Passes an actuator's push to two thin steel diaphragms that shut a gas valve. Heights are from the button's lowest point when shut, in mm.
- Above: a flat aluminium stem, 7.3 across, pushes at height 4.65 with 370 N.
- Guide: a steel bore of 7.0, from height 2.0 to 4.15. Below it is a recess 11.6 across, whose roof is at 2.0.
- When the stem lifts, the diaphragms raise the button. It must stop against that roof after exactly 0.6 and must not fall out upward.
- Below: two discs 0.1 thick, with a free dome of radius 51 bulging upward. The button presses them onto a seat ring, diameter 5 to 7, whose face will be dished to suit. Bending alone must stay under 600 MPa.
- Dry, no grease, -23 to 65 °C; 8,000 a year.

With no grease allowed, the button is polyimide, which slides dry on steel and does not scratch the diaphragms. It is turned from rod, with the crown finished in a second chucking.

The crown sets the discs' stress. At radius 45 they bend to 193,000 × 0.05 × (1/45 + 1/51) / 0.7, about 580 MPa; radius 40 would pass 600. The face spans the 11 mm flange, well beyond the 7 mm seat, and its edge is rounded to 0.5 so that it cannot crease the discs.

The flange's upper face lies at 1.4, which leaves 0.6 to the recess roof: this height helps to set the stroke. The flange also traps the button. Its shank is 6.9 across in the 7.0 guide and ends at 4.65, under the stem. There 370 N on a flat 6.3 across gives 12 MPa.

The part in OpenSCAD (millimetres):

```openscad
// Button.

$fn = 96;

EDGE = 0.3;  // broken edge
PLAY = 0.1;  // comes off every sliding shaft
LEDGE_Z = 29.5;
DISC_T = 0.1;
DOME_H = 0.75;
STROKE = 0.6;  // ends where the button's flange meets the bonnet, whichever actuator is fitted
BUTTON_D = 7;
BUTTON_FLANGE_D = 11;
BUTTON_FLANGE = 1.4;
BUTTON_ROUND = 0.5;
BUTTON_PROUD = 0.5;
CROWN_R = 45;  // the diaphragms roll onto this sphere, and stay under 600 MPa in bending alone
BONNET_H = 4.3;
SHUT_Z = LEDGE_Z + DOME_H - STROKE;  // middle of the diaphragm's underside when shut
BONNET_Z = LEDGE_Z + 2 * DISC_T;
BUTTON_Z = SHUT_Z + 2 * DISC_T;
STEM_Z = BONNET_Z + BONNET_H + BUTTON_PROUD;
BUTTON_H = STEM_Z - BUTTON_Z;
BUTTON_R = (BUTTON_D - PLAY) / 2;
BUTTON_OUTSIDE = [[BUTTON_FLANGE_D / 2, BUTTON_FLANGE],
                  [BUTTON_R, BUTTON_FLANGE], [BUTTON_R, BUTTON_H - EDGE], [BUTTON_R - EDGE, BUTTON_H]];

// the round touches the crown from inside, and the flange's rim
ROUND_X = BUTTON_FLANGE_D / 2 - BUTTON_ROUND;
ROUND_A = asin(ROUND_X / (CROWN_R - BUTTON_ROUND));
ROUND_Y = CROWN_R - (CROWN_R - BUTTON_ROUND) * cos(ROUND_A);
STEPS = 24;

// counterclockwise arc, with angles from straight down
function arc(x, y, r, from, to, first = 0) =
    [for (i = [first:STEPS])
        let (a = from + (to - from) * i / STEPS)
        [x + r * sin(a), y - r * cos(a)]];

module half() {
    polygon(concat(
        arc(0, CROWN_R, CROWN_R, 0, ROUND_A),
        arc(ROUND_X, ROUND_Y, BUTTON_ROUND, ROUND_A, 90, first = 1),
        BUTTON_OUTSIDE,
        [[0, BUTTON_H]]
    ));
}

module button() {
    rotate_extrude() half();
}

button();
```
